Fixed end stop for the waist of a large robot arm.

- Stands upright in the cast base, 335 mm from the waist axis, in a bore Ø45 that is 52 mm deep.
- An M10 set screw presses on it from the side, 20 mm below the bore's mouth.
- A block on the turning frame strikes it from either side. The block's underside passes 55 mm above the mouth and covers radii up to 362 mm.
- The rest of the frame passes 117 mm above the mouth.
- Load: the drive's peak torque of 11,400 N m, that is 34 kN sideways.
- It must be replaceable after a crash. 1,200 a year.

The pin is a cantilever, so it should be short and strong. It rises 95 mm: the block meets its top 40 mm, and 22 mm stay free under the frame. The blow lands about 75 mm above the bore, which gives 34 kN × 75 mm = 2,550 N m. At the shank, Ø44.88, that is 287 MPa, well within tempered 42CrMo4. A crash at full speed isn't covered by this figure and may bend the pin.

It is turned from bar in two diameters. The head is Ø50, and the step down to the shank sets the height on the base. The shank is 50 mm long, so it ends 2 mm above the bore's floor and the step always seats. With 0.12 mm of play it drops in by hand and comes out again once the set screw is loosened. All edges have 1 mm chamfers.

The part in CadQuery (millimetres):

```python
"""Stop pin."""

import cadquery as cq

PLAY = 0.12  # between a spigot and its seat
STOP_PIN_D = 45

spigot = (
    cq.Workplane("XY", origin=(0, 0, -50))
    .circle((STOP_PIN_D - PLAY) / 2)
    .extrude(50)
    .faces("<Z")
    .edges()
    .chamfer(1)
)
head = (
    cq.Workplane("XY")
    .circle((STOP_PIN_D + 5) / 2)
    .extrude(95)
    .edges("%CIRCLE")
    .chamfer(1)
)

result = head.union(spigot)
```
